Design the flat arm that joins an exercise bike's axle hub to its pedal; both sides of the bike should use the same piece. Take the crank axis as datum. A steel hub, 32 mm across, is welded in at the axis, and a steel pedal boss, 22 mm across, at 135 mm. The boss, not the arm, has the right-hand or left-hand pedal thread.

A plastic disc covers the arm and turns with it. It is held by two M6 screws, 100 mm to each side of the axis in line with the pedal, and is hollow to a radius of 161 mm.

The foot pushes with 600 N in any direction across the pedal's spindle, 79 mm outboard of the arm's middle plane. Sweat may drip on it. 20,000 a year.

A push along the arm bends the plate across its thin direction with 600 x 79 = 47.4 N·m. At the M6 hole, 100 mm out, 39 mm of width is left. With 8 mm of thickness that gives 47,400 / (39 x 8² / 6) = 114 MPa, comfortable in S355 steel. A push across the arm twists it about as hard.

At this volume I stamp it: the openings for hub and boss are pierced first, then the outline is blanked. The two M6 holes are drilled to 5 mm and tapped, as so thin a punch would break in 8 mm of S355. The arm is about 52 mm wide at the hub and 41 mm near its ends. It runs on for 116 mm past the axis, only to carry the disc's second screw.

The openings for hub and boss are 0.2 mm larger than the pieces, for easy fitting before welding. The outline is the same above and below its centre line, so one blank serves left and right. Zinc plating follows the welding.

CAD program (CadQuery, mm):

```python
"""Crank."""

from math import atan2, cos, sin, tan
import cadquery as cq

CRANK_HUB_D = 32
CRANK_R = 135
CRANK_T = 8
BOSS_D = 22
DISC_SCREW = 100
SIDES = (-1, 1)

CRANK_TAPS = [(s * DISC_SCREW, 0) for s in SIDES]

# Ends of the R200 arcs that round the wide middle of the arm
left = atan2(26 - 20.5, 156)
right = atan2(26 - 20.5, 116)
reach = 200 * tan((left + right) / 2)
x0, y0 = -reach * cos(left), 26 - reach * sin(left)
x1, y1 = reach * cos(right), 26 - reach * sin(right)

result = (
    cq.Workplane("XY")
    .moveTo(-156, -20.5)
    .lineTo(x0, -y0)
    .tangentArcPoint((x1, -y1), relative=False)
    .lineTo(116, -20.5)
    .lineTo(116, 20.5)
    .lineTo(x1, y1)
    .tangentArcPoint((x0, y0), relative=False)
    .lineTo(-156, 20.5)
    .close()
    .extrude(CRANK_T)
    .edges("|Z and (<X or >X)")
    .fillet(20)
    .faces(">Z")
    .workplane(origin=(0, 0, 0))
    .pushPoints([(-CRANK_R, 0)])
    .hole(BOSS_D + 0.2)
    .pushPoints([(0, 0)])
    .hole(CRANK_HUB_D + 0.2)
    .pushPoints(CRANK_TAPS)
    .hole(6)
)
```
